Design the insulating socket for a motor's three phases and earth, 240 V. Datum: the seat on the frame, x rearward, y up, z outward.

Four 0.6 mm contacts lie at y = 3.5, 0.5, -2.5 and -5.5. Each has blades 4 mm wide at x = ±3.3, up to 7.8 mm high, on a bar from z = 1.4 to 2.5, and a 1.5 mm tab inward at x = 4.55. A receptacle has a 3.3 x 1.8 mm pocket round each tab, from z = -0.4 to 0.9. M1.6 threads are at (±7.3, 9.8) and (±7.3, -10.7). A 1.5 mm foam gasket between them needs squeezing by a third.

The plug closes round a 14.6 mm square centred at (0, -1) and seals at z = 8. It has a keying slot 8 mm wide at the top. Its latches hook at z = 4.8, at y = 11.4 and -8.3, and bear 100 N. IP67, 120 °C, 20,000 a year.

Contacts pushed into slots would leave leak paths, so the socket is moulded round them, in flame-retardant PBT with 30 % glass.

The base is 19.4 x 26 x 3.5 mm with four 1.8 mm screw holes. A recess 1 mm deep squeezes the 1.5 mm gasket by a third and stops the screws from crushing it. A shroud 8 mm high covers the blades, and a ridge 8 mm wide above it keys the plug.

Neighbouring poles are only 2.4 mm apart. Trenches 0.6 mm deep in the mouths' floor lengthen the surface path to about 3.2 mm. On the inner side a sleeve round each tab dips into its pocket, for the same reason.

Two lugs, one on the ridge and one under the shroud, catch the latches. Each stands out 1 mm with a square catch and a ramp, and needs a slide in the mould. Even at the full 100 N the weaker one sees 100 / (5.6 x 1) = 18 MPa of shear.

The model, in FreeCAD:

```python
"""Power socket. The plug's seal lies on the shroud's rim, and its two latches hook under the lugs."""

from math import radians, sin, tan
import FreeCAD as App
import Part
from FreeCAD import Vector

CLEAR = {1.6: 1.8, 2: 2.2, 3: 3.4, 4: 4.5}
POWER_BASE, POWER_BASE_R, POWER_SHROUD, POWER_MOUTH = (19.4, 26, 3.5), 2, (14.6, 14.6, 8), (5.8, 12)
POWER_RIDGE = (8, 11.4, 5.8)  # width, upper end, height
LATCH_W, LATCH_OUT, LATCH_Z, LATCH_RAMP = 5.6, 1, 4.8, 30  # a lug on the ridge and one under the shroud, for the plug's latches
POWER_SCREW_X, POWER_SCREW_Y = 7.3, 9.8
LOWER_SCREW_Y = -10.7
CONTACT_Y, CONTACT_PITCH, CONTACT_T = -1, 3, 0.6
BLADE_W, BLADE_X, BLADE_TOP, EARTH_TOP = 4, 3.3, 6.8, 7.8  # earth makes first and breaks last
MOUTH_FLOOR, TRENCH_W, TRENCH_DEPTH = 3.3, 1.5, 0.6  # trenches between the poles give 3.2 of creepage at the least
BAR_Z, BAR_H, TAB_W, TAIL_L = 1.4, 1.1, 1.5, 4.2  # the tails are tabs 1.5 x 0.6
TAIL_X = BLADE_X + (BLADE_W - TAB_W) / 2
SLEEVE_W, SLEEVE_H = 3, 0.6  # round the root of each tail
RECEPTACLE_R = 2.2
GASKET_LAND = 1.7
GASKET_ROOM = 1
GASKET_OPENING = [(2, -9.7), (7, -6.9), (7, 5.8)]  # corners of its rear half
UPPER_SCREWS, LOWER_SCREWS = ([(-POWER_SCREW_X, y), (POWER_SCREW_X, y)] for y in (POWER_SCREW_Y, LOWER_SCREW_Y))
POWER_SCREWS = UPPER_SCREWS + LOWER_SCREWS
CONTACT_ROWS = [CONTACT_Y + (1.5 - k) * CONTACT_PITCH for k in range(4)]  # earth, U, W, V


def outline(corners, z=0):
    """A closed wire through corners (x, y, radius)."""
    points = [Vector(x, y, z) for x, y, _ in corners]
    arcs = []
    for k, (_, _, radius) in enumerate(corners):
        corner = points[k]
        before = (points[k - 1] - corner).normalize()
        after = (points[(k + 1) % len(points)] - corner).normalize()
        half = before.getAngle(after) / 2
        reach = radius / tan(half)
        middle = corner + (before + after).normalize() * (radius / sin(half) - radius)
        arcs.append((corner + before * reach, middle, corner + after * reach))
    edges = []
    for k, arc in enumerate(arcs):
        edges.append(Part.Arc(*arc).toShape())
        edges.append(Part.LineSegment(arc[2], arcs[(k + 1) % len(arcs)][0]).toShape())
    return Part.Wire(edges)


def lean(height, angle):
    return height * tan(radians(angle))


def oblongs(width, height, radius, rise, places=((0, 0),), z=0, taper=1):
    """Rounded blocks that start at z and narrow along their rise, which is negative for downwards."""
    solids = []
    for x, y in places:
        wires = []
        for inset, at in ((0, z), (lean(abs(rise), taper), z + rise)):
            w, h, r = width / 2 - inset, height / 2 - inset, radius - inset
            wires.append(outline([(x - w, y - h, r), (x + w, y - h, r), (x + w, y + h, r), (x - w, y + h, r)], at))
        solids.append(Part.makeLoft(wires, True, True))
    return solids


UPRIGHT = App.Placement(Vector(0, CONTACT_T / 2, 0), App.Rotation(Vector(1, 0, 0), 90))


def in_rows(contact, rows):
    """The contacts as they stand in their socket, which is moulded round them."""
    return [contact.transformed(UPRIGHT.toMatrix()).translated(Vector(0, y, 0)) for y in rows]


def power_contacts():
    return in_rows(make_earth_contact(), CONTACT_ROWS[:1]) + in_rows(make_power_contact(), CONTACT_ROWS[1:])


def gasket_outline(grown):
    """A line so far outside the gasket's opening."""
    corners = [(x, y, RECEPTACLE_R) for x, y in GASKET_OPENING]
    opening = Part.Face(outline([*corners, *[(-x, *rest) for x, *rest in corners[::-1]]]))
    return opening.makeOffset2D(grown)


LATCH_ROOTS = (POWER_RIDGE[1], CONTACT_Y - POWER_SHROUD[1] / 2)


def blade_contact(top):
    """Two blades and a tail on a bar that is buried in the moulding; flat, with Y out of the socket."""
    outer, inner, r = BLADE_X + BLADE_W / 2, BLADE_X - BLADE_W / 2, CONTACT_T / 2
    blade = [(outer, top, 2 * r), (inner, top, 2 * r), (inner, BAR_Z + BAR_H, r)]
    profile = outline([(-outer, BAR_Z, r), (outer - TAB_W, BAR_Z, r), (outer - TAB_W, -TAIL_L, 2 * r), (outer, -TAIL_L, 2 * r),
                       *blade, *[(-x, *rest) for x, *rest in blade[::-1]]])
    return Part.Face(profile).extrude(Vector(0, 0, CONTACT_T))


def make_power_contact():
    return blade_contact(BLADE_TOP)


def make_earth_contact():
    return blade_contact(EARTH_TOP)


mouths, contacts = [(-BLADE_X, CONTACT_Y), (BLADE_X, CONTACT_Y)], power_contacts()
trenches = [(x, y - CONTACT_PITCH / 2) for x, _ in mouths for y in CONTACT_ROWS[:-1]]
ridge_foot, gasket_top = CONTACT_Y + POWER_SHROUD[1] / 2 - 1, GASKET_OPENING[-1][1] + GASKET_LAND

socket = oblongs(*POWER_BASE[:2], POWER_BASE_R, POWER_BASE[2])[0]
socket = socket.makeFillet(0.5, [e for e in socket.Edges if e.CenterOfMass.z > POWER_BASE[2] - 1e-3])

# Ridge that keys the plug, and the shroud that guides it
ridge = oblongs(POWER_RIDGE[0], POWER_RIDGE[1] - ridge_foot, 1, POWER_RIDGE[2], [(0, (POWER_RIDGE[1] + ridge_foot) / 2)])[0]
shroud = oblongs(*POWER_SHROUD[:2], 1.5, POWER_SHROUD[2], [(0, CONTACT_Y)])[0]
shroud = shroud.makeChamfer(0.3, [e for e in shroud.Edges if e.CenterOfMass.z > POWER_SHROUD[2] - 1e-3])
socket = socket.fuse(ridge).removeSplitter().fuse(shroud).removeSplitter()

# Latch lugs: a square catch, and a ramp that runs up to the ridge's top or into the shroud
for root, way, top in zip(LATCH_ROOTS, (1, -1), (POWER_RIDGE[2], POWER_SHROUD[2] - 1)):
    nose, land, back = root + way * LATCH_OUT, LATCH_Z + 0.4, root - way * 0.5
    corners = [(back, LATCH_Z), (nose, LATCH_Z), (nose - way * 0.02, land), (nose - way * lean(top - land, LATCH_RAMP), top), (back, top)]
    profile = Part.makePolygon([Vector(-LATCH_W / 2, y, z) for y, z in [*corners, corners[0]]])
    socket = socket.fuse(Part.Face(profile).extrude(Vector(LATCH_W, 0, 0))).removeSplitter()

# Mouths, with a trench between each two poles
socket = socket.cut(oblongs(*POWER_MOUTH, 0.5, MOUTH_FLOOR - POWER_SHROUD[2], mouths, POWER_SHROUD[2]))
socket = socket.cut(oblongs(POWER_MOUTH[0] - 0.2, TRENCH_W, 0.2, -TRENCH_DEPTH, trenches, MOUTH_FLOOR))

# Room for the gasket, and a sleeve round each tail
socket = socket.cut(gasket_outline(GASKET_LAND + 0.1).extrude(Vector(0, 0, GASKET_ROOM)))
sleeves = oblongs(SLEEVE_W, CONTACT_PITCH - TRENCH_W, 0.3, -SLEEVE_H, [(TAIL_X, y) for y in CONTACT_ROWS], GASKET_ROOM)
socket = socket.fuse(sleeves).removeSplitter()

# Core under the ridge, screw holes and contacts
socket = socket.cut(oblongs(POWER_RIDGE[0] - 3, POWER_RIDGE[1] - gasket_top - 2.2, 0.6, POWER_RIDGE[2] - 1.8,
                            [(0, (POWER_RIDGE[1] + gasket_top) / 2 - 0.1)]))
socket = socket.cut([Part.makeCylinder(CLEAR[1.6] / 2, POWER_BASE[2], Vector(x, y, 0)) for x, y in POWER_SCREWS])
socket = socket.cut(contacts)

result = socket.removeSplitter()
Part.show(result)
```
